This cover closes the electronics bay of a fighting robot and comes off for every battery change. Datum: its underside, at the robot's centre; x rearward, y to the right, in mm.

It lies on two side rails, with M3 screws at x 0 and 32, y ±57, and on the rear wall, with M3 screws at x 39.5, y 0 and ±30.5. In front it must cover the edge of a steel deck that ends at x −17.5; on that deck, at (−23.5, −49), stands a screw head 5.7 across. Rail lugs 9.5 wide stand up through its plane at x ±16, outboard of y ±53. Behind x 43 the rails' shields rise above it.

A 100 g battery, 20 × 90, sits below at (24.1, 4) on foam and pushes up with 50 N in a bad landing. A radio aerial and a power lamp also lie underneath: the signal must get out and the light must show. Two a year.

Metal would screen the aerial and hide the lamp, so the lid is opal polycarbonate, routed from 1.5 mm sheet.

The thickness follows from the battery. With 50 N spread over 90 mm and only the side screws holding, the bending moment is 25 N × (57 − 22.5) mm = 860 N mm. Across the 60 mm left beside the middle screw hole that is 38 MPa; polycarbonate yields near 60.

The sheet runs from x −20.5, a 3 mm overlap on the steel deck that stops 0.15 mm short of the screw head, to 42.8, just short of the shields. The two lugs at x 16 get notches 10.1 mm wide. At the front lugs the corners are cut away completely, since those lugs reach past the lid's front edge. Inner corners have a 0.8 mm radius for the cutter. Seven plain 3.4 mm holes take the screws.

The model, in CadQuery:

```python
"""Lid."""

import cadquery as cq

M3_CLEAR = 3.4
GAP = 0.2
LID_T, LID_FRONT, LID_HALF, LID_GAP, LID_CORNER_R = 1.5, -20.5, 61.5, 0.3, 0.8
RAIL_IN = 53
RAIL_T = 8
SHIELD_X = 43
LUG_X = 16
LUG_AF = 9.5
SIDE_Y = RAIL_IN + RAIL_T / 2
WALL_SCREW_X = 39.5
RAIL_LID_XS = (0, 32)
WALL_SPOTS = [(WALL_SCREW_X, y) for y in (-30.5, 0, 30.5)]
LID_SPOTS = [(x, s * SIDE_Y) for s in (-1, 1) for x in RAIL_LID_XS] + WALL_SPOTS


def notches(xs, gap=GAP, radius=0.5):
    """Room for the rails' lugs in both edges of the lid."""
    return (
        cq.Workplane("XY")
        .pushPoints([(x, s * (RAIL_IN - gap + 10)) for x in xs for s in (-1, 1)])
        .box(LUG_AF + 2 * gap, 20, LID_T, centered=(True, True, False))
        .edges("|Z")
        .fillet(radius)
    )


lid = (
    cq.Workplane("XY", origin=(LID_FRONT, 0, 0))
    .box(SHIELD_X - GAP - LID_FRONT, 2 * LID_HALF, LID_T, centered=(False, True, False))
    .edges("|Z")
    .fillet(1)
    .cut(notches([-LUG_X - 1, -LUG_X, LUG_X], LID_GAP, LID_CORNER_R))
    .faces(">Z")
    .workplane(origin=(0, 0, LID_T))
    .pushPoints(LID_SPOTS)
    .hole(M3_CLEAR)
)

result = lid
```
